When someone pulls at the locked lid of a delivery robot, a 3 mm steel claw holds it, and this part carries the claw's 6 x 16 mm pin so that the pull goes into the frame and not into the latch's servo. The pin is horizontal, 14.25 mm in front of an upright 3 mm frame sheet, which has two holes for M4 x 10 screws 12 mm above and 12 mm below the pin's axis; the claw turns 2.2 mm beside the part, the lid's striker, a 5 mm wire loop that the claw holds, reaches over the part and down to 21.5 mm above the pin's axis, and a cargo tub stands 25 mm in front of the pin. A 200 N pull at the lid's edge becomes 221 N upward on the claw, and 200 robots are built a year.

The pin is held at one end only, so it needs a deep, stiff seat close to the claw. A block cut from 12.7 mm 6061 plate grips almost 11 mm of it in a 5.98 mm reamed hole, a press fit. From the bracket's face to the middle of the claw is 3.7 mm, so 221 N bends the pin to about 39 MPa.

The block is 36 mm high, which leaves 3.5 mm under the striker. The pull acts 14 mm in front of the frame and tries to tip the block; over that height the lower screw feels only about 105 N. The M4 holes are tapped into the back edge, 12 mm deep with 9 mm of thread, and pass above and below the pin's bore. The screws enter by 7 mm.

The front ends 9 mm from the pin, with round corners, well clear of the tub. At this volume a cut outline and one drilling jig are enough.

CAD program (build123d, mm):

```python
"""Latch bracket. Its pin carries the claw, so that a pull on the lid goes into the frame and not into the servo.

The pin's axis is z; x runs back to the frame, y is up."""

from build123d import *

THICK_PLATE = 12.7
SERVO = (28.5, 46.5, 34)
CLAW_PIN = (6, 16)
BRACKET_SCREWS = (-12, 12)


def outline(corners, plane=Plane.XY):
    """A polygon; a third number rounds that corner."""
    with BuildSketch() as shape:
        with BuildLine():
            Polyline([c[:2] for c in corners], close=True)
        make_face()
        for c in corners:
            if len(c) > 2:
                fillet(shape.vertices().sort_by_distance((*c[:2], 0))[0], c[2])
    return plane * shape.sketch


def rounded(size, radius, at=(0, 0), plane=Plane.XY, grow=0):
    """A rectangle with round corners; with a radius of half its width, a slot or a circle."""
    w, h, r = size[0] + 2 * grow, size[1] + 2 * grow, radius + grow
    with BuildSketch(plane) as shape:
        with Locations(at):
            if w == h == 2 * r:
                Circle(r)
            elif min(w, h) == 2 * r:
                SlotOverall(max(w, h), 2 * r, rotation=90 * (h > w))
            else:
                RectangleRounded(w, h, r)
    return shape.sketch


def disc(d, at=(0, 0), plane=Plane.XY, grow=0):
    return rounded((d, d), d / 2, at, plane, grow)


BRACKET_BACK, BRACKET_TAP, BRACKET_BORE = SERVO[0] / 2, (9, 12), CLAW_PIN[0] - 0.02


def bracket_profile():
    return outline([(BRACKET_BACK, -18), (BRACKET_BACK, 18), (-9, 18, 9), (-9, -18, 9)])


with BuildPart() as bracket:
    extrude(bracket_profile(), amount=THICK_PLATE / 2, both=True)
    Hole(BRACKET_BORE / 2)
    for v in BRACKET_SCREWS:
        extrude(disc(4, (v, 0), Plane.YZ.offset(BRACKET_BACK)), amount=-BRACKET_TAP[1], mode=Mode.SUBTRACT)

result = bracket.part
```
